A 30 A breaker pole senses overload by a current-carrying strip that bends as it warms and lowers a latch. Measure from the strip's front end. There it lies on a copper strap 7 mm wide, whose flat is 4.2 mm long. A flexible braid of 4 mm² meets its upper side 35 mm back. A steel yoke, 9.1 mm wide between its legs, runs beneath from 9.2 to 31.5 mm, its floor 1.2 mm lower than the strap's face. The strip must carry the yoke by the last 3 mm of that floor and touch it nowhere else. The latch rides on the yoke, 26.3 mm back and above the strip, and must sink about 0.008 mm for each kelvin. Some 0.8 W of heat is wanted at 30 A; the latch is set after assembly to let go once it has sunk about 0.7 mm, some 90 K above the room. The yearly number is 600,000.

One piece has to be heater, thermometer and spring arm, which suits bimetal strip. The high-expansion side faces up toward the latch, so heat bends the free end down.

The strip is 6.5 × 1.21 mm, or 7.9 mm². Over about 31 mm of current path, at 0.25 µΩ m, that is 0.98 milliohm, and 30² × 0.00098 = 0.88 W. That is a tenth above the heat wanted; setting the latch about 0.07 mm deeper takes it up, but it then lets go at about 0.77 mm, some 100 K above the room, a tenth past the setting asked for.

From the end of the strap's flat to the latch is 22.1 mm. With a flexivity of 38 × 10⁻⁶ per kelvin the latch sinks 38 × 10⁻⁶ × 22.1² / (2 × 1.21) = 0.0077 mm per kelvin, as asked.

A joggle lowers the rear by 1.2 mm, between 24.8 and 27.8 mm from the front. Behind it the strip lies flat on the yoke's floor for 3.3 mm; in front of it there is air, so the bending length stays free. The strip runs on to 36.8 mm to give the braid a landing.

Its width is constant, so blanks are cropped from strip without side scrap, then pressed to the joggle.

CAD program (OpenSCAD, mm):

```openscad
// Bimetal. X runs to the rear, Y up and Z across the strip.
// The front end is at X = STRAP_TIP, with its mid-thickness at Y = BIMETAL_Z.

$fn = 96;

MEDIUM = 1.21;
BIMETAL_Z = 57.2;
BIMETAL_W = 6.5;
JOGGLE = 1.2;
STRAP_TIP = 5.2;

function polar(origin, length, angle) = origin + length * [cos(angle), sin(angle)];

function bearing(start, end) = atan2(end[1] - start[1], end[0] - start[0]);

function reverse(list) = [for (i = [len(list) - 1 : -1 : 0]) list[i]];

// The arc of one bend, on the left (side = 1) or right (side = -1) of the strip.
function bend(point, before, turn, t, r, side) =
    let (
        way = sign(turn),
        centre = polar(point, (r + t / 2) / cos(turn / 2), before + turn / 2 + 90 * way),
        radius = side == way ? r : r + t,
        steps = ceil($fn * abs(turn) / 360)
    )
    [for (i = [0 : steps]) polar(centre, radius, before - 90 * way + turn * i / steps)];

// One edge of the strip, from its first point to its last.
function edge(points, t, r, side) =
    let (last = len(points) - 1)
    [for (i = [0 : last])
        let (
            before = bearing(points[max(i - 1, 0)], points[max(i, 1)]),
            after = bearing(points[min(i, last - 1)], points[min(i + 1, last)]),
            turn = (after - before + 540) % 360 - 180
        )
        each turn == 0
            ? [polar(points[i], side * t / 2, before + 90)]
            : bend(points[i], before, turn, t, r, side)];

// The section of a strip of thickness t, bent at inner radius r along its middle line.
module bent(points, t, r) {
    polygon(concat(edge(points, t, r, -1), reverse(edge(points, t, r, 1))));
}

module bimetal() {
    linear_extrude(height = BIMETAL_W, center = true)
        bent([
            [STRAP_TIP, BIMETAL_Z],
            [30, BIMETAL_Z],
            [33, BIMETAL_Z - JOGGLE],
            [42, BIMETAL_Z - JOGGLE]
        ], MEDIUM, 1.3);
}

bimetal();
```
